When the lid of a tissue processor is open, fumes must be drawn off rearward, through a filter and a fan. This is the housing for both, on the ledge behind the lid.

Datum: x forward from the top cover's rear edge, y from the chamber's centreline, z up from the ledge.
- Ledge: four M4 fixing points at x = 51 and 156, y = ±100; the fan's cable, 4 mm thick, comes up through a 12 mm hole at x = 96.
- Raised rails on both sides: y = ±133.
- Chamber flange: rear edge at x = 225, top at z = 49. No air may pass below it.
- Loose cover, resting on your part: its underside is an arc of 717.5 mm radius, highest at x = 136, z = 80.5.
- Filter: 246.6 wide, 74 high, 30 thick, standing across the flow with none passing round its ends. It stands from x = 175 to 205, between two 12 mm angles that are made apart and welded to your part's floor; a rib under the cover closes the gap over it.
- Fan: 60 × 60 × 25, holes at 50 pitch, blowing out at the back, where fingers can reach.

Loads are light. Xylene vapour is constant. 500 a year.

An open box with light loads is quickest in sheet: 1.5 mm DC01, laser cut, bent, welded at the corners and powder coated against the vapour.

The filter sets the width. The box is 250 mm outside and 247 mm inside, so the filter's ends fill it. The side walls are cut to the cover's arc and carry the cover along their whole length.

The front wall is 50.5 mm high and ends just above the flange. A foam strip on it closes the gap to the flange's edge; the strip's designer is asked to make it as long as the wall is wide, 250 mm. The air then enters over the top, from the chamber's mouth. Open front corners would be slots, 2.1 mm wide and 50 mm high, that let in air from below the flange, which the brief forbids. So they are lapped and welded shut like the rear ones: the front wall is 250 mm wide, the side walls reach forward to within 0.2 mm of it, and the weld must fill the hole left at the bends under each lap, 6 mm high.

The rear wall is 68.6 mm high and carries the fan. Seven slots, each 5 mm wide, let the air out and keep fingers from the blades. The rear corners are lapped shut from 6 mm up, and the weld must fill the hole at the bends below, so that the fan does not draw in air round the filter.

Four 4.5 mm holes in the floor meet the fixing points, and a 40 mm hole passes the cable. That hole lies behind the filter, so the ledge's 12 mm hole must be closed round the cable with a grommet, or the fan draws in air there too.

The model, in FreeCAD:

```python
"""Downdraft box, in the whole machine's coordinates: the brief's datum lies at x = -286, y = -174, z = 1050."""

import math
import FreeCAD as App
import Part
from FreeCAD import Vector

X, Y, Z = Vector(1, 0, 0), Vector(0, 1, 0), Vector(0, 0, 1)
SIDES = (-1, 1)
CLEAR = {3: 3.4, 3.5: 4, 4: 4.5, 5: 5.5, 6: 6.6}  # clearance hole of each screw
SKIN = 1.5
LEDGE_Z = 1050
CREST, CREST_R = (-150, 1133), 720
CY = -174
LID_WALL = 2.5
DRAFT_X = (-279, -65)
DRAFT_HALF = 125
DRAFT_FAN_Z = 1086
DRAFT_SCREWS = [(x, CY + s * 100) for x in (-235, -130) for s in SIDES]
DRAFT_WAY = (-190, CY)
DRAFT_WALLS = (68.6, 50.5)


def block(x0, x1, y0, y1, z0, z1):
    corner = Vector(min(x0, x1), min(y0, y1), min(z0, z1))
    return Part.makeBox(abs(x1 - x0), abs(y1 - y0), abs(z1 - z0), corner)


def pierce(points, way, d, reach=12):
    """Holes through whatever lies within reach of the points."""
    return [Part.makeCylinder(d / 2, 2 * reach, Vector(p) - way * reach, way) for p in points]


def window(x, y, z, w, h, reach=12):
    """An upright slot, rounded at both ends, through whatever lies within reach of x."""
    x, r = x - reach, w / 2
    low, high = z - h / 2 + r, z + h / 2 - r
    outline = Part.Wire([
        Part.LineSegment(Vector(x, y + r, low), Vector(x, y + r, high)).toShape(),
        Part.Arc(Vector(x, y + r, high), Vector(x, y, high + r), Vector(x, y - r, high)).toShape(),
        Part.LineSegment(Vector(x, y - r, high), Vector(x, y - r, low)).toShape(),
        Part.Arc(Vector(x, y - r, low), Vector(x, y, low - r), Vector(x, y + r, low)).toShape(),
    ])
    return Part.Face(outline).extrude(X * (2 * reach))


def flange(a, b, inward, rise, leg, t):
    """A bend of inside radius t and its leg. a to b is the outside corner; the plate lies inward of it, and the leg runs along rise."""
    a, b = Vector(a), Vector(b)

    def on(u, v):
        return a + inward * u + rise * v

    back = 2 * t
    outer = back - 2 * t * math.sqrt(0.5)
    inner = back - t * math.sqrt(0.5)
    upright = Part.makePolygon([on(0, back), on(0, leg), on(t, leg), on(t, back)])
    section = Part.Wire([
        Part.Arc(on(back, 0), on(outer, outer), on(0, back)).toShape(),
        *upright.Edges,
        Part.Arc(on(t, back), on(inner, inner), on(back, t)).toShape(),
        Part.LineSegment(on(back, t), on(back, 0)).toShape(),
    ])
    return Part.Face(section).extrude(b - a)


def at_height(points, z):
    return [(x, y, z) for x, y in points]


def fan_holes(x, y, z, pitch):
    return [(x, y + a * pitch / 2, z + b * pitch / 2) for a in SIDES for b in SIDES]


DRAFT_FAN_SCREWS = fan_holes(DRAFT_X[0], CY, DRAFT_FAN_Z, 50)


def under_wave(inset, reach):
    """All that lies inset or more under the wave, which is a convex arc over the whole box."""
    return Part.makeCylinder(CREST_R - inset, 2 * reach, Vector(CREST[0], -reach, CREST[1] - CREST_R), Y)


t, (x0, x1), h = SKIN, DRAFT_X, DRAFT_HALF
box = block(x0 + 2 * t, x1 - 2 * t, CY - h + 2 * t, CY + h - 2 * t, LEDGE_Z, LEDGE_Z + t)
box = box.multiFuse([
    flange((x0 + 2 * t, CY + s * h, LEDGE_Z), (x1 - 2 * t, CY + s * h, LEDGE_Z), Y * -s, Z, 85, t)
    for s in SIDES
])
box = box.common(under_wave(LID_WALL, 400)).removeSplitter()

walls = []
for x, inward, high in zip(DRAFT_X, (X, X * -1), DRAFT_WALLS):
    walls.append(flange((x, CY - h + 2 * t, LEDGE_Z), (x, CY + h - 2 * t, LEDGE_Z), inward, Z, high, t))
    walls.append(block(x, x + inward.x * t, CY - h, CY + h, LEDGE_Z + 4 * t, LEDGE_Z + high))  # the corners are lapped shut, front and rear
    for s in SIDES:
        walls.append(block(x + inward.x * (t + 0.2), x + inward.x * 2 * t, CY + s * h, CY + s * (h - t), LEDGE_Z + 4 * t, LEDGE_Z + high))
box = box.multiFuse(walls).removeSplitter()

holes = []
for k in range(-3, 4):  # the fan's grille
    holes.append(window(x0, CY + 7.5 * k, DRAFT_FAN_Z, 5, (54, 52, 46, 32)[abs(k)], 3))
holes += pierce(DRAFT_FAN_SCREWS, X, CLEAR[4], 2)
holes += pierce(at_height(DRAFT_SCREWS, LEDGE_Z), Z, CLEAR[4], 3)
holes += pierce([(*DRAFT_WAY, LEDGE_Z)], Z, 40)

result = box.cut(holes)
Part.show(result)
```
